- Drives a toy's axle gear, and is one half of the overload clutch that protects the gears when a child holds the wheels.
- Datum: a step on its steel shaft, from 2 to 2.5 mm diameter. Distances run from the step along the 2 mm end, which is knurled.
- Axle gear: 40 teeth, module 0.5, 20°, profile shift −0.3, lying from 1.9 to 5.4 mm, on a 12.5 mm centre distance. Ratio 4:1.
- Case wall at 6.2 mm.
- Clutch gear on the far side of the step: six face teeth, 0.8 mm high with 45° flanks, between 4 and 7 mm diameter. Their tips reach the step, and a spring presses them on with 3.4 N.
- Torque: 8 N mm running. The clutch must slip at about 20 N mm.
- Greased, indoors; 100,000 a year.

A 4:1 ratio against 40 teeth needs ten teeth. They have a profile shift of +0.3, which thickens their roots and matches the gear's −0.3, so the centre distance stays 12.5 mm. The teeth are 4.8 mm long and cover the whole gear. At slip they carry 20 / 2.5 = 8 N, or about 8 / (3.5 × 0.5 × 0.27) = 17 MPa, which acetal stands.

An 8 mm flange, 1.2 mm thick, carries six face teeth that mesh with the clutch gear's. Their flanks are at 45°. With friction, the spring's 3.4 N at a 2.75 mm radius holds about 16 N mm, rising to some 20 N mm as the teeth climb 0.8 mm and shorten the spring.

The bore is 1.95 mm, a press fit on the shaft's knurl. The flange stops on the shaft's step, which fixes the spring's length and so the slip torque. Moulding gives both sets of teeth at once; the mould parts at the flange.

CAD program (CadQuery, mm):

```python
"""Clutch pinion. z runs along the shaft, whose step is at z = 7.7; the brief's distances run from there toward -z."""

import math
import cadquery as cq

MODULE, SHIFT, BACKLASH = 0.5, 0.3, 0.1
PINION_T = 10
GEAR_PIN_D = 2
GRIP = 0.05
CLUTCH_X = 8.5
END_X = 1.7
DOGS, DOG_D, DOG_H = 6, (4, 8), 0.8


def rise(angle):
    return math.tan(math.radians(angle))


def teeth(count, shift, start, width):
    """Involute teeth of 20 degrees, one of them on the x axis."""
    pitch, angle = MODULE * count / 2, math.radians(20)
    base, tip, root = pitch * math.cos(angle), pitch + MODULE * (0.95 + shift), pitch - MODULE * (1.25 - shift)
    involute = lambda a: math.tan(a) - a
    half = lambda r: (MODULE * (math.pi / 2 + 2 * shift * math.tan(angle)) - BACKLASH / 2) / (2 * pitch) + involute(angle) - involute(math.acos(base / max(r, base)))

    def at(r, side, tooth):
        a = 2 * math.pi * tooth / count + side * half(r)
        return r * math.cos(a), r * math.sin(a)

    foot = max(root, base)
    middle = (foot + tip) / 2
    outline = cq.Workplane("XY", origin=(0, 0, start)).moveTo(*at(root, -1, 0))
    for k in range(count):
        if k > 0:
            outline = outline.lineTo(*at(root, -1, k))
        if root < foot:
            outline = outline.lineTo(*at(foot, -1, k))
        outline = (
            outline.threePointArc(at(middle, -1, k), at(tip, -1, k))
            .lineTo(*at(tip, 1, k))
            .threePointArc(at(middle, 1, k), at(foot, 1, k))
        )
        if root < foot:
            outline = outline.lineTo(*at(root, 1, k))
    return outline.close().extrude(width)


def dogs(start, end):
    """Face teeth with flanks of 45 degrees, which ride over each other under overload."""
    inner, outer = DOG_D[0] / 2, DOG_D[1] / 2 - 0.5
    sector = lambda half: [(r, side * r * rise(half)) for r, side in ((inner, -1), (outer, -1), (outer, 1), (inner, 1))]
    dog = (
        cq.Workplane("XY", origin=(0, 0, start))
        .polyline(sector(22)).close()
        .workplane(offset=end - start)
        .polyline(sector(7)).close()
        .loft(ruled=True)
    )
    return [dog.rotate((0, 0, 0), (0, 0, 1), 360 * k / DOGS) for k in range(DOGS)]


flange = CLUTCH_X - DOG_H - 1.2
pinion = teeth(PINION_T, SHIFT, END_X, flange - END_X)
pinion = pinion.union(cq.Workplane("XY", origin=(0, 0, flange)).circle(DOG_D[1] / 2).extrude(1.2))
for dog in dogs(CLUTCH_X - DOG_H, CLUTCH_X):
    pinion = pinion.union(dog)
pinion = pinion.cut(cq.Workplane("XY").circle((GEAR_PIN_D - GRIP) / 2).extrude(15, both=True))

result = pinion
```
